This wheel drives a crawler's steel chain from a hydraulic hub, with up to 11,700 N m, in mud and crushed stone. The chain has a 135 mm pitch and bushings 35.1 mm across, with 46 mm free between its links. At 26 rpm the machine must travel at 2.2 km/h. The hub offers a 256 mm pilot, a flange 318 mm across, and twelve M14 threads on a 290 mm circle; the flange's face lies 10 mm inboard of the chain's middle plane. We need 400 a year, and wheels approaching 400 mm across are too large for our lathe.

2.2 km/h at 26 rpm is 1.41 m a turn, or ten and a half pitches. I therefore give the wheel 21 gaps on a 458 mm circle, and the bushings take every second one. As the number is odd, each gap works only on alternate turns, which halves its wear.

At 484 mm across it is too large to turn, so it is sand-cast in 42CrMo4. Web, bore and gaps are milled, and then the teeth are hardened against the grit.

The teeth are 36 mm wide, which leaves 5 mm to the links on each side, and they narrow to 24 mm at the tips to find their way in. The gaps have an 18.5 mm radius, about 1 mm more than the bushing's. Below them a rim 25 mm deep joins the teeth to a 20 mm web, centred on the chain and flat against the hub's flange. Twelve 15 mm holes take the bolts.

The model, in build123d:

```python
"""Sprocket."""

import math
from build123d import *

CLEAR = {6: 6.6, 10: 10.5, 12: 13, 14: 15, 16: 17.5}  # holes for screws
PITCH = 135
TEETH = 21  # every second gap takes a bushing
LINK_TURN = 2 * 360 / TEETH
PITCH_R = PITCH / 2 / math.sin(math.radians(LINK_TURN / 2))
TIP_R, SEAT_R, FLANK_ANGLE = 242, 18.5, 30
TOOTH_W, TOOTH_TIP_W, RIM_R, SPROCKET_WEB = 36, 24, 185, 20
DRIVE_BOLTS = 12
HUB_D = 256
SPROCKET_CIRCLE = 290


def polar(r, degrees):
    return r * math.cos(math.radians(degrees)), r * math.sin(math.radians(degrees))


def outline(corners):
    """A flat shape through corners (x, y), or (x, y, radius) where they are rounded."""
    with BuildSketch() as shape:
        points = [c[:2] for c in corners]
        turning = sum(a[0] * b[1] - a[1] * b[0] for a, b in zip(points, points[1:] + points[:1]))
        Polygon(*(points if turning > 0 else points[::-1]), align=None)
        for x, y, radius in (c for c in corners if len(c) == 3):
            fillet(shape.vertices().sort_by_distance((x, y, 0))[0], radius)
    return shape.sketch


def half_section(steps):
    """The points (r, z) of a turned piece from its steps (diameter, z), or (diameter, z, chamfer)."""
    corners, points = [Vector(s[0] / 2, s[1]) for s in steps], []
    for k, (step, here) in enumerate(zip(steps, corners)):
        ends = [here + (other - here).normalized() * step[2] for other in (corners[k - 1], corners[(k + 1) % len(steps)])] if len(step) == 3 else [here]
        points += [(p.X, p.Y) for p in ends]
    return points


def both_ends(half):
    """The steps of a piece that is the same at both ends, from those of its upper half."""
    return half + [(s[0], -s[1], *s[2:]) for s in reversed(half)]


def section(steps):
    return Plane.XZ * outline(half_section(steps))


SPROCKET_HALF = [(2 * RIM_R - 24, SPROCKET_WEB / 2), (2 * RIM_R, TOOTH_W / 2), (2 * (PITCH_R - SEAT_R) + 12, TOOTH_W / 2)]
SPROCKET = both_ends([(HUB_D + 0.5, SPROCKET_WEB / 2, 1), *SPROCKET_HALF, (2 * TIP_R, TOOTH_TIP_W / 2)])


def tooth_gap(inset=0):
    """The seat and the two flanks of the gap on +x, as points: outside, tangent, root, tangent, outside."""
    seat = Vector(PITCH_R, 0) + Vector(*polar(SEAT_R - inset, 90 + FLANK_ANGLE))
    out = seat + Vector(*polar(45, FLANK_ANGLE))
    return [(out.X, out.Y), (seat.X, seat.Y), (PITCH_R - SEAT_R + inset, 0), (seat.X, -seat.Y), (out.X, -out.Y)]


def tooth_gaps(inset=0):
    a, b, root, c, d = tooth_gap(inset)
    gap = Face(Wire([Edge.make_line(a, b), Edge.make_three_point_arc(b, root, c), Edge.make_line(c, d), Edge.make_line(d, a)]))
    with BuildSketch() as gaps:
        with PolarLocations(0, TEETH):
            add(gap)
    return gaps.sketch


with BuildPart() as sprocket:
    revolve(section(SPROCKET), Axis.Z)
    extrude(tooth_gaps(), TOOTH_W, both=True, mode=Mode.SUBTRACT)
    with PolarLocations(SPROCKET_CIRCLE / 2, DRIVE_BOLTS):
        Hole(CLEAR[14] / 2)

result = sprocket.part
```
